Between a motor's 14-tooth pinion and a fixed 52-tooth ring, both of module 0.5 and 20 degrees, three of these gears circle and drive their carrier. Each turns on a 3 mm pin at 8.25 mm radius, on a needle and cage set 3 mm inside, 5 mm outside and 7 mm long that has no outer ring; the carrier's face and a thrust washer stand 8.5 mm apart on either side. At motor stall each tooth contact carries 48 N, and at full speed the gear spins on its pin at about 15,000 rpm, in grease. With three in every drill, 3,000 are needed a year.

Nineteen teeth fit between pinion and ring: (52 − 14) / 2 = 19. The tips are then 10.5 mm across, and neighbouring gears, 14.3 mm apart, stay well clear of each other.

The needles have no outer ring, so the gear's bore is their track. It is 5.01 mm, ground after hardening, and 1.6 mm of metal remains between it and the tooth roots. That track and the small teeth both want a hard skin on a tough core, hence case-hardening steel.

The face is 7.6 mm wide. This covers the 7 mm needle set and leaves 0.9 mm of float between carrier and washer. At stall a tooth bends at about 48 / (7.6 × 0.5 × 0.31) = 41 MPa, a low figure for teeth that are loaded on both flanks in each turn. They are cut 0.05 mm thin for backlash.

Plain end faces and a straight bore let the blanks be turned from bar and hobbed without a shoulder in the way.

CAD program (FreeCAD, mm):

```python
"""Planet."""

import FreeCAD as App
import Part
from FreeCAD import Vector
from math import acos, cos, degrees, pi, radians, sin, tan


def polar(r, angle):
    return Vector(r * cos(radians(angle)), r * sin(radians(angle)), 0)


BACKLASH = 0.05
PLANET_MODULE = 0.5
PLANET_TEETH = 19
PLANET_W = 7.6
PLANET_BORE = 5.01


def teeth(module, count, tip=1, root=1.25, thinner=BACKLASH):
    """The face of a 20 degree involute gear, with a tooth on its x axis."""
    pitch = module * count / 2
    base, low, high = pitch * cos(radians(20)), pitch - root * module, pitch + tip * module

    def involute(r):
        a = acos(min(1, base / r))
        return tan(a) - a

    def side(r):
        return degrees((pi * module / 2 - thinner) / (2 * pitch) + involute(pitch) - involute(r))

    flank, edges = [max(base, low), pitch, high], []
    for middle in (k * 360 / count for k in range(count)):
        rising = [polar(r, middle - side(r)) for r in flank]
        falling = [polar(r, middle + side(r)) for r in reversed(flank)]
        if base > low:
            edges.append(Part.LineSegment(polar(low, middle - side(low)), rising[0]))
        edges.append(Part.Arc(*rising))
        edges.append(Part.Arc(rising[-1], polar(high, middle), falling[0]))
        edges.append(Part.Arc(*falling))
        if base > low:
            edges.append(Part.LineSegment(falling[-1], polar(low, middle + side(low))))
        edges.append(Part.Arc(*[polar(low, middle + a) for a in (side(low), 180 / count, 360 / count - side(low))]))
    return Part.Face(Part.Wire([edge.toShape() for edge in edges]))


module = PLANET_MODULE
count = PLANET_TEETH
width = PLANET_W
bore = PLANET_BORE

gear = teeth(module, count).extrude(Vector(0, 0, width))
gear = gear.cut(Part.makeCylinder(bore / 2, width))

result = gear
Part.show(result)
```
